Two servos meet at right angles in the robot's thigh, and this piece holds their tails together on one side. A mirrored piece does the same on the other side, so each carries half of the 2.3 N m peak torque.

Datum: the hip servo's shaft is the x axis; y points back and z up. The hip servo hangs down and its tail ends at z −62. The knee servo's shaft lies at y 44, z −85; it points forward, and its tail ends at y −18. Both tails are 24 mm thick and start 49 mm from their shafts. Their side faces lie at x 13.5, with M2 threads at y ±7.5, z −56 for the hip, and at y −12, z −77.5 and −92.5 for the knee.

Leads pass outside, so stay within x 18. The thigh's cover may push on the front and lower edges in a fall. We need 10,000 a year, for indoor use.

Screws alone would let the servos creep round under reversing torque, so the shape has to set the angle. I put a U-shaped lip, 6 mm high, round each tail; it is 0.04 mm tight a side and wedges on. Clear of the tail's rounded edges, with 1.15 N m over 11 mm of tail and 3.7 mm of bearing height, the pressure is 1150 × 6 / (3.7 × 11²) = 15 MPa. PA6-GF30 takes that, and the M2 screws only hold the plate on.

The plate itself is 3 mm thick, out to x 16.5, which leaves room under the leads. Its outline follows the two tails closely, so there is little idle material. A short rib bridges the space between the lips at the front.

All lips point one way, so the piece is injection moulded without slides. The plate stands 0.2 mm proud of the lips all round, and so presents a clean edge to the cover.

CAD program (CadQuery, mm):

```python
"""Thigh plate."""

import math
import cadquery as cq

THIGH, KNEE_BACK = 85, 44  # the knee lies this far below and behind the hip pitch axis
PLATE = 2.2  # thickness of the rib between the lips
DRAFT = 1  # degrees
BORE_DRAFT = 0.6
GRIP_DRAFT = 0.5  # of faces that wedge onto a servo
GRIP = 0.04  # by which such faces are tight
FIT = 0.1  # between pieces that locate each other
CLOSE = 2.2  # close holes for the M2 screws that hold the plate on
SERVO_T = 24
WAIST_TO = 49
SERVO_L = 62
TAIL_W = 27
TAIL_HOLES = [(-7.5, -56), (7.5, -56)]  # y, z: M2 in both sides
SADDLE = 3
LIP_H, LIP_END, LIP_R, PLATE_LAP = 6, 2.3, 2, 0.2  # the U round a servo's tail: its height, its reach past the tail's end and a corner radius; and how far the plate stands proud of it


def outline(points, x, by=0):
    """A closed wire at x through clockwise (y, z, corner radius), moved inward by the given distance."""
    flat = [cq.Vector(y, z) for y, z, _ in points]
    arcs = []
    for k, here in enumerate(flat):
        r = points[k][2]
        u = (here - flat[k - 1]).normalized()
        v = (flat[(k + 1) % len(flat)] - here).normalized()
        first, second = cq.Vector(u.y, -u.x), cq.Vector(v.y, -v.x)  # inward normals
        bend = math.copysign(r, v.cross(u).z)  # negative in a hollow corner
        centre = here + (first + second) * (bend / (1 + first.dot(second)))
        arcs.append([centre - n * (bend - by) for n in (first, (first + second).normalized(), second)])

    start, middle, end = arcs[0]
    wire = cq.Workplane("YZ", origin=(x, 0, 0)).moveTo(start.x, start.y).threePointArc(middle, end)
    for start, middle, end in arcs[1:]:
        wire = wire.lineTo(start.x, start.y).threePointArc(middle, end)
    return wire.close().val()


def slope(length, draft=DRAFT):
    return abs(length) * math.tan(math.radians(draft))


def stacked(points, *layers):
    """A solid ruled through (x, inset) layers of an outline."""
    return cq.Workplane(obj=cq.Solid.makeLoft([outline(points, x, by) for x, by in layers], True))


def both_sides(half):
    return half + [(-y, z, r) for y, z, r in reversed(half)]


def at_knee(part):
    """Moves a part from the hip servo's tail to the knee servo's."""
    return part.rotate((0, 0, 0), (1, 0, 0), -90).translate((0, KNEE_BACK, -THIGH))


SADDLE_X = TAIL_W / 2 + SADDLE
LIP_TOP, LIP_BOTTOM, LIP_Y = -WAIST_TO - 1.2, -SERVO_L - LIP_END, SERVO_T / 2 + SADDLE


def tail_lip():
    """A U that wedges over a servo's tail. It sets the servo's angle and takes the torque, so that the screws only hold it on."""
    root, tip = TAIL_W / 2, TAIL_W / 2 - LIP_H
    seat = both_sides([(SERVO_T / 2 - GRIP, 0, 0.3), (SERVO_T / 2 - GRIP, -SERVO_L - FIT, 0.3)])
    lip = stacked(both_sides([(LIP_Y, LIP_TOP, 1), (LIP_Y, LIP_BOTTOM, 2)]), (root, 0), (tip, slope(LIP_H, BORE_DRAFT)))
    return lip.cut(stacked(seat, (root, 0), (tip + 0.8, -slope(LIP_H - 0.8, GRIP_DRAFT)), (tip, -0.7)))


def make_thigh_plate():
    """Joins the tails of the hip servo and the knee servo, square to each other."""
    rear, front, low = KNEE_BACK + LIP_TOP, KNEE_BACK + LIP_BOTTOM, -THIGH - LIP_Y
    edge = [(LIP_Y, LIP_TOP, 1), (LIP_Y, LIP_BOTTOM, 2), (rear, LIP_BOTTOM, 3), (rear, low, 1), (front, low, LIP_R), (front, -60, 6), (-LIP_Y, LIP_TOP, 1)]
    plate = stacked(edge, (TAIL_W / 2, -PLATE_LAP), (SADDLE_X, slope(SADDLE) - PLATE_LAP))

    # rib between the lips
    rib_h = LIP_H - 1
    rib = (
        cq.Workplane("YZ", origin=(TAIL_W / 2, -SERVO_T / 2 + 1, (LIP_BOTTOM + LIP_Y - THIGH) / 2))
        .rect(PLATE, 7.5)
        .workplane(offset=-rib_h)
        .rect(PLATE - 2 * slope(rib_h), 7.5 - 2 * slope(rib_h))
        .loft(ruled=True)
    )

    lip = tail_lip()
    middle = TAIL_HOLES[0][1] - 1
    recess = stacked(both_sides([(4, middle + 3.5, 1), (4, middle - 3.5, 1)]), (SADDLE_X, 0), (SADDLE_X - 0.6, slope(0.6, 10)))
    holes = cq.Workplane("YZ", origin=(TAIL_W / 2, 0, 0)).pushPoints(TAIL_HOLES).circle(CLOSE / 2).extrude(SADDLE)

    return (
        plate.union(rib)
        .union(lip)
        .union(at_knee(lip))
        .cut(recess)
        .cut(at_knee(recess))
        .cut(holes)
        .cut(at_knee(holes))
    )


result = make_thigh_plate()
```
